- Screwed on the tail of a spindle's drawbar, it takes the push of the clamping springs, is struck by the release piston, and shows two sensors where the drawbar stands.
- Datum: the shaft's rear end face; positions behind it, tool clamped.
- Drawbar: 8.1 mm shoulder 10.1 mm inside the shaft, then an M7 x 0.75 tail ending at 3.9 mm. A 4 mm key must reach the socket in that tail from behind, and cleaning air must pass.
- Shaft bore 15.3 mm; a spring seat bears on the front face.
- Sensors at 5.65 and 8.6 mm, faces 9.5 mm from the axis. The rear one must lose its target once the drawbar stands 0.3 mm forward, the front one at 0.75 mm back.
- Push tip: 12 mm, flat to 10.4 mm, at rest at 14.9 mm. Running gap 2 mm.
- Travel 4 mm forward, 1.5 mm back.
- Springs 1,690 N, push up to 3.3 kN, a million times.
- 1,500 a year.

Three jobs share one axis here, so the part is a stepped turning. It is case-hardened, because the rear face is struck a million times and the front slides in the shaft.

The front is 15.25 mm across, guided by the 15.3 mm bore, and its thread draws it against the drawbar's shoulder.

The sensor collar is 18 mm in diameter, 0.5 mm from the sensor faces. Its length follows from the switching points: 2.95 mm between sensors, plus 0.3 mm behind one and 0.75 mm ahead of the other, makes 4 mm. After the 4 mm release stroke it still stands 0.9 mm clear of the shaft.

The anvil behind it ends 2 mm short of the push tip. They meet on a ring from 5 to 10.4 mm diameter, about 65 mm², so 3.3 kN gives 50 MPa.

Behind the thread, a 5 mm bore runs out to the rear face for air and for the 4 mm key. The key holds the drawbar while a spanner turns the anvil's 12 mm flats.

The part in CadQuery (millimetres):

```python
"""Abutment. Its front face is at z = 0, 10.1 mm inside the shaft's rear end face; z runs rearward."""

import cadquery as cq

EDGE = 0.3
SLIP = 0.05
BAR_THREAD = (7, 0.75)
STACK_BORE = 15.3
ABUTMENT_L, ABUTMENT_TAP, ABUTMENT_HEAD, ABUTMENT_FLATS, ANVIL_D, TARGET_D, TARGET_L = 23, 16, 4, 12, 14, 18, 4
KEY_WAY_D = 5


def core(thread):
    """Tap drill."""
    return round((thread[0] - thread[1]) * 20) / 20


d, head = STACK_BORE - SLIP, ABUTMENT_L - ABUTMENT_HEAD

p = (
    cq.Workplane("XY")
    .circle(d / 2)
    .extrude(head - TARGET_L)
    .faces(">Z")
    .workplane()
    .circle(TARGET_D / 2)
    .extrude(TARGET_L)
    .faces(">Z")
    .workplane()
    .circle(ANVIL_D / 2)
    .extrude(ABUTMENT_HEAD)
    .faces("<Z or >Z")
    .edges()
    .chamfer(EDGE)
)

p = p.faces("<Z").workplane(origin=(0, 0, 0)).hole(BAR_THREAD[0], ABUTMENT_TAP)
p = p.faces("<Z").workplane(origin=(0, 0, 0)).hole(core(BAR_THREAD), ABUTMENT_TAP + 3 * BAR_THREAD[1])
p = p.faces("<Z").workplane(origin=(0, 0, 0)).hole(KEY_WAY_D)

flats = (
    cq.Workplane("XY", origin=(0, 0, head))
    .pushPoints([(side * ABUTMENT_FLATS, 0) for side in (1, -1)])
    .rect(ABUTMENT_FLATS, 2 * ABUTMENT_FLATS)
    .extrude(ABUTMENT_HEAD)
)

result = p.cut(flats)
```
